Each of a quadcopter's four motors needs a support that one pilot can replace at the field, and one shape should serve all four corners, whose screw patterns mirror each other; 4,000 are needed a year. Measured along and across the support's diagonal from the frame's centre, the motor axis is at (170, 0) mm, with M3 screws on 16 to 19 mm circles, a shaft clip in the middle and a body up to 35 mm across. Two flat plates, reaching 52.7 mm out, clamp the inner end with M3 screws at (46.0, 0), (19.7, −9.1) and (33.0, 10.3); a 2 mm hex driver must pass at (21.6, 0), the neighbours fill the adjoining quarters, and the motor seat should rise no more than 1 mm under 20 N.

A flat strip can be turned over, so one routed outline fits all four corners. It is 6 mm phenolic laminate, with the warp along the arm.

The strip tapers from 14.8 to 11 mm. With 117 mm free and a mean width of 13 mm, 20 N raises the seat by 20 × 117³/(3 × 8,000 × 234) = 5.7 mm. That misses the 1 mm limit, so this issue is for fit trials. Carbon laminate of 55 GPa brings the same section to 0.8 mm and is needed for flight.

The root fills its quarter and butts on both neighbours. All three screw holes are closed, with at least 2.9 mm of laminate round them, and a 4 mm hole passes the driver. At the motor, four slots cover both screw circles round an 8 mm hole. The tip runs 24 mm past the axis, so in a head-on hit it meets the obstacle before a 35 mm motor does.

The part in CadQuery (millimetres):

```python
"""Arm. One shape for all four; two are turned over."""

import math
import cadquery as cq

WHEELBASE = 340
ARM_T = 6
M3_CLEAR = 3.2
OUTER_SCREW = (32.5, 32.5)
WAIST_SCREW = (20.3, 7.5)
MID_POST = (16, 30.6)
STACK_PITCH = 30.5  # flight stack, M3 on a 30.5 square
STACK_ACCESS = 4  # for a 2 mm hex driver, through bottom plate and arm
ARM_ANGLE = 45
MOTOR_R = WHEELBASE / 2
MOTOR_HOLE = 8
MOTOR_PCD = (16, 19)  # M3 motor bases, 16 x 16 and 19 x 19
ROOT_HALF = 7.4
ARM_BLADE = [(50, ROOT_HALF, 50), (153.5, 5.5, 15), (162.3, 12.4, 4), (169.8, 10.7, 14), (178, 12.9, 5), (193, 4.2, 5), (194.8, 0, 6)]
GUARD_WINDOW = [(179, 0, 1.1), (184.8, 3.3, 1.5), (191, 0, 1.1)]
ROOT_FILLET, ROOT_CORNER = 30, 0.8
WAIST_X = 24.3
FRONT_BAY_Y = 36
CENTRE_WINDOW = [(4.5, -9, 2), (7.5, -6, 2), (7.5, 6, 2), (4.5, 9, 2)]  # right half of the opening at the frame's centre: x, y, radius
BOTTOM_NOTCH = [(3.5, 21, 2), (8, 25.5, 2), (8, 33, 2), (11, FRONT_BAY_Y, 2)]  # in the bottom plate and between the roots
BOTTOM_BAY_R = 6


def on_arm(place):
    """A place on the frame, along and across the front right arm."""
    x, y = place
    c, s = math.cos(math.radians(ARM_ANGLE)), math.sin(math.radians(ARM_ANGLE))
    return x * c + y * s, y * c - x * s


def flipped(half):
    """The corners on the other side of the x axis, in the order that carries on."""
    return [(x, -y, r) for x, y, r in reversed(half) if y]


def outline(corners):
    """A polygon with rounded corners."""
    points = [cq.Vector(x, y) for x, y, _ in corners]
    sketch = cq.Workplane("XY")
    for i, (_, _, r) in enumerate(corners):
        corner = points[i]
        back = (points[i - 1] - corner).normalized()
        ahead = (points[(i + 1) % len(points)] - corner).normalized()
        half = back.getAngle(ahead) / 2
        start = corner + back * (r / math.tan(half))
        middle = corner + (back + ahead).normalized() * (r / math.sin(half) - r)
        end = corner + ahead * (r / math.tan(half))
        sketch = sketch.lineTo(start.x, start.y) if i else sketch.moveTo(start.x, start.y)
        sketch = sketch.threePointArc((middle.x, middle.y), (end.x, end.y))
    return sketch.close()


# The root fills a quarter of the clamp, butts on both neighbours and has a closed hole for each screw
window, notch_y = CENTRE_WINDOW[2:], BOTTOM_NOTCH[0][1]
flank = ROOT_HALF * math.sqrt(2)  # the arm's edges run at 45 degrees: y - x
root = [(WAIST_X, WAIST_X - flank, ROOT_FILLET), (WAIST_X, 0, ROOT_CORNER), (window[0][0], 0, ROOT_CORNER), *window,
        (0, window[-1][1], ROOT_CORNER), (0, notch_y, ROOT_CORNER), *BOTTOM_NOTCH, (FRONT_BAY_Y - flank, FRONT_BAY_Y, BOTTOM_BAY_R)]

arm = (
    outline(ARM_BLADE + flipped(ARM_BLADE) + [(*on_arm((x, y)), r) for x, y, r in root])
    .extrude(ARM_T)
    .pushPoints([on_arm(place) for place in (OUTER_SCREW, WAIST_SCREW, MID_POST)])
    .circle(M3_CLEAR / 2)
    .cutThruAll()
    .pushPoints([on_arm((STACK_PITCH / 2, STACK_PITCH / 2))])
    .circle(STACK_ACCESS / 2)
    .cutThruAll()
)

motor_holes = (
    cq.Workplane("XY", origin=(MOTOR_R, 0, 0))
    .circle(MOTOR_HOLE / 2)
    .polarArray(sum(MOTOR_PCD) / 4, 45, 360, 4)
    .slot2D((MOTOR_PCD[1] - MOTOR_PCD[0]) / 2 + M3_CLEAR, M3_CLEAR)
    .extrude(ARM_T)
)
guard_window = outline(GUARD_WINDOW + flipped(GUARD_WINDOW)).extrude(ARM_T)

result = arm.cut(motor_holes).cut(guard_window)
```
